Two decks of a small robot carry the upper and lower bearings of the same upright shafts, so one deck has to sit squarely and repeatably over the other. This part sets their spacing and their sideways position at two places. The decks are 5 mm thick, 25 mm apart face to face, and each has a reamed 6 mm hole on the part's axis. Both decks can be reached from their outer faces. Side forces on the wheels shear the decks against each other with up to 35 N per pillar. The top deck is taken off by hand for service. Two are used in each robot, so two a year.

Position comes from the reamed holes, so each end gets a spigot turned to 5.992 ±0.006 mm, which slides in by hand without shake. The 10 mm body forms shoulders 25 mm apart that set the spacing. Spigots are 4.5 mm long in 5 mm decks. They stop 0.5 mm short of the outer face, so the screw's washer clamps the deck and not the spigot.

I turn it from 6061-T6 bar, since spigots and shoulders then come true to one axis. Each end is tapped M3, 8.5 mm deep, in a 10.5 mm drilling, which leaves the middle solid.

The weakest section is the spigot root round the thread. A shear of 35 N over half the 25 mm gives 438 N mm, and a 6 mm section with a 3 mm bore has a modulus of 19.9 mm³. That is 22 MPa, far below yield. Both ends are alike, so it cannot be fitted upside down.

The part in CadQuery (millimetres):

```python
"""Deck pillar. The origin is its middle; both ends are alike, tapped M3."""

import math
import cadquery as cq

DECK_T = 5
MIDDLE_Z = 113
TOP_Z = 143
MIDDLE_FACE = MIDDLE_Z + DECK_T
SHAFT_CHAMFER = 0.3
G6 = -0.008  # the middle of the g6 band at 6 mm: a sliding fit in the decks' reamed holes
PILLAR_D = 10
PILLAR_L = TOP_Z - MIDDLE_FACE
PILLAR_HOLE = 6
SPIGOT_L = 4.5
SPIGOT_D, PILLAR_THREAD_L, PILLAR_DRILL_L, TAP_DRILL = PILLAR_HOLE + G6, 8.5, 10.5, 2.5
DRILL_POINT = 118


def drill_point(d):
    return d / 2 / math.tan(math.radians(DRILL_POINT / 2))


r, spigot, shoulder, end, c = PILLAR_D / 2, SPIGOT_D / 2, PILLAR_L / 2, PILLAR_L / 2 + SPIGOT_L, SHAFT_CHAMFER
tapped, drilled = end - PILLAR_THREAD_L, end - PILLAR_DRILL_L
pillar = (
    cq.Workplane("XZ")
    .polyline([(0, 0), (r, 0), (r, shoulder - c), (r - c, shoulder), (spigot, shoulder), (spigot, end - c), (spigot - c, end), (1.5, end), (1.5, tapped),
               (TAP_DRILL / 2, tapped), (TAP_DRILL / 2, drilled), (0, drilled - drill_point(TAP_DRILL))])
    .close()
    .revolve(360, (0, 0), (0, 1))
    .mirror("XY", union=True)
)

result = pillar
```
